The front of a robotic mower rests on two swivelling rollers, and each needs a soft tread that does not mark the lawn when it turns on the spot; that makes 4,000 a year. Measured from the roller's middle plane, the tread sits on two hard plastic half-cores, pushed in from both sides. Each is 72 mm across at 2 mm from the middle and 71.4 mm at 25 mm, with a rim 3 mm thick, so a gap 4 mm wide stays between them. The axle runs 46 mm above the ground, scrapers stand 28.5 mm from the middle on each side, and one roller may carry 90 N at 0.45 m/s in sun, rain and wet grass.

The axle's height fixes the outside at 92 mm. A flat tread would dig in with its edges when the roller swivels, so this one is crowned: about 2.6 mm lower in radius toward the sides, with 4 mm rounds at the edges.

EPDM stands sun and water for years, and compression moulding suits the simple ring, with the mould parted at the crown.

The tread is 50 mm wide, as wide as the rims of the two half-cores together, and stays 3.5 mm clear of the scrapers. It is nearly 11 mm thick in the middle and about 8.5 at the edges.

It must not creep off sideways under the swivelling load. The bore is 0.8 mm smaller in radius than the cores, a stretch of about 2 percent, which grips them. A rib 4 mm wide fills the gap between the half-cores. Before stretching it reaches in to a radius of 32 mm, so once fitted it still covers the full depth of their rims and locks the tread without glue.

The model, in build123d:

```python
"""Roller tyre."""

import math
from build123d import *

ROLLER_R = 46
ROLLER_WIDE = 50
CORE_R = 36


def corners_of(points, inset=0, z=0):
    """Counter-clockwise corners (x, y, radius), moved inward by inset: place, radius, and start, middle and end of each arc."""
    corners = []
    for k, (x, y, *radius) in enumerate(points):
        here = Vector(x, y, z)
        u = (here - Vector(*points[k - 1][:2], z)).normalized()
        v = (Vector(*points[(k + 1) % len(points)][:2], z) - here).normalized()
        nu, nv = Vector(-u.Y, u.X), Vector(-v.Y, v.X)
        turn = math.atan2(u.cross(v).Z, u.dot(v))
        sense = math.copysign(1, turn)
        here += (nu + nv) * (inset / (1 + u.dot(v)))
        r = max(radius[0] - sense * inset, 0.4) if radius and radius[0] else 0
        reach = r * math.tan(abs(turn) / 2)
        centre = here - u * reach + nu * (sense * r)
        corners.append((here, r, here - u * reach, centre + (here - centre).normalized() * r if r else here, here + v * reach))
    return corners


def outline(points, inset=0, z=0):
    """The closed wire through those corners."""
    corners, edges = corners_of(points, inset, z), []
    for k, (_, r, start, middle, end) in enumerate(corners):
        if r:
            edges.append(Edge.make_three_point_arc(start, middle, end))
        edges.append(Edge.make_line(end, corners[(k + 1) % len(corners)][2]))
    return Wire(edges)


def turned(profile, angle=360):
    """A body of revolution about Z from corners (r, z, radius)."""
    return Solid.revolve(Plane.XZ * Face(outline(profile)), angle, Axis.Z)


w = ROLLER_WIDE / 2
with BuildPart() as tyre:
    add(turned([(CORE_R - 1.1, -w), (ROLLER_R - 2.6, -w, 4), (ROLLER_R + 0.5, 0, 65), (ROLLER_R - 2.6, w, 4), (CORE_R - 1.1, w), (CORE_R - 0.8, 2), (CORE_R - 4, 2), (CORE_R - 4, -2), (CORE_R - 0.8, -2)]))

result = tyre.part
```
